The lid of our bench centrifuge turns through 85 degrees on this part. We need 3,000 a year.

Measure from the middle of the hinge. Two steel ears, 3 mm thick, have their outer faces 53 mm to each side and holes of 4.3 mm. Between them the plastic lid has 4.2 mm holes in its side walls and in ribs, from 38 to 49.5 mm on each side. A nylon sleeve, 4.2 mm bore and 76 mm long, lies in the middle and carries the lid's spring.

The part goes in from one side when the lid is already in place, through both ears. After that it must not wander out, but service staff should be able to remove it.

The worst load is 50 N pressed on the lid right above the hinge, 25 N at each ear. Warm air passes it, and it's wiped with 70% ethanol.

To go in from the side, the pin can't have a head or a step at the end that leads. I use a plain 4 mm rod, 111.8 mm long, held by a snap-on E-clip outside each ear. Both ends are alike, and the clips come off for service.

It's stainless 303, turned from 4 mm bar. The bar's own surface is the bearing, so only the ends and grooves are cut. It has 0.2 mm of play in the lid and 0.3 mm in the ears.

The grooves are 3.2 mm in diameter and 0.7 mm wide, for a 0.6 mm clip. They begin 0.4 mm outside the ears, so the clips don't clamp them. Beyond each groove 1.4 mm of full rod backs the clip, and a 0.4 mm chamfer leads the end into the holes.

An ear's 25 N acts less than 4 mm from the lid's wall: 25 x 4 / 6.3 = 16 MPa.

CAD program (build123d, mm):

```python
"""Hinge pin."""

from build123d import *

PIN_D = 4
BOX_X = 50
POST_T = 3


def turned(points, rounds=()):
    """A body of revolution about z from (r, z) corners; rounds: (corner's number, radius)."""
    with BuildPart() as body:
        with BuildSketch(Plane.XZ) as profile:
            Polygon(*points, align=None)
            for k, radius in rounds:
                fillet(profile.vertices().sort_by_distance(points[k])[0], radius)
        revolve(axis=Axis.Z)
    return body.part


PIN_GROOVE, PIN_END, PIN_CHAMFER = BOX_X + 0.4 + POST_T, 2.5, 0.4
CLIP_D, CLIP_W = 3.2, 0.7  # groove for DIN 6799 3.2

r, end = PIN_D / 2, PIN_GROOVE + PIN_END
half = [(r, PIN_GROOVE), (CLIP_D / 2, PIN_GROOVE), (CLIP_D / 2, PIN_GROOVE + CLIP_W), (r, PIN_GROOVE + CLIP_W), (r, end - PIN_CHAMFER), (r - PIN_CHAMFER, end), (0, end)]

result = turned(half + [(x, -z) for x, z in reversed(half)])
```
